Cables pass through the middle of a hollow reducer in a robot's joint, where the input shaft spins round them at up to 3,000 rpm. This part keeps them apart. Distances run from the reducer's output face toward its input.

- Output flange: 24.2 mm bore, with a recess 32 mm across and 3 mm deep in its face. A hub with a 22 mm hole is bolted over that face.
- Input shaft, and the web of the pulley on it: 25 mm bore, ending at 72 mm. The pulley itself ends at 74.8 mm.
- Up to eight cables, 3 to 7 mm thick, in a bundle up to 19 mm across. They twist through as much as 340° as the joint turns.
- The part must not creep out along the axis.
- Two joints in each robot use it: 200 a year.

The gap between a 19 mm bundle and a 25 mm spinning bore leaves room for a thin tube only. I turn it from acetal, which lets the cables slide as they twist and cuts cleanly at this wall.

The tube is 24 mm outside and 21 mm inside. That leaves 0.5 mm all round to the spinning shaft, 1 mm round the bundle, and a wall of 1.5 mm.

A collar of 31.9 × 3 mm fills the recess in the output face. The hub bolted over it has a hole of only 22 mm, so the collar is caught and needs no screw or glue.

The length is 77 mm, so the sleeve ends 2.2 mm beyond the pulley and no cable can touch a turning edge. Chamfers of 0.5 mm at both ends of the bore protect the cables' jackets.

The part in OpenSCAD (millimetres):

```openscad
// Cable sleeve.

$fn = 96;

LEAD_IN = 0.5;

SLEEVE_D = 24;
SLEEVE_BORE = 21;
SLEEVE_COLLAR = [32, 3];  // diameter, thickness
SLEEVE_LENGTH = 77;

// Half section: (radius, z) corners. Every square outer corner is chamfered.
module sleeve_profile(length) {
    collar = (SLEEVE_COLLAR[0] - 0.1) / 2;
    thick = SLEEVE_COLLAR[1];
    outside = SLEEVE_D / 2;
    bore = SLEEVE_BORE / 2;

    polygon([
        [bore + LEAD_IN, 0],
        [collar - LEAD_IN, 0],
        [collar, LEAD_IN],
        [collar, thick - LEAD_IN],
        [collar - LEAD_IN, thick],
        [outside, thick],
        [outside, length - LEAD_IN],
        [outside - LEAD_IN, length],
        [bore + LEAD_IN, length],
        [bore, length - LEAD_IN],
        [bore, LEAD_IN]
    ]);
}

module cable_sleeve() {
    rotate_extrude()
        sleeve_profile(SLEEVE_LENGTH);
}

cable_sleeve();
```
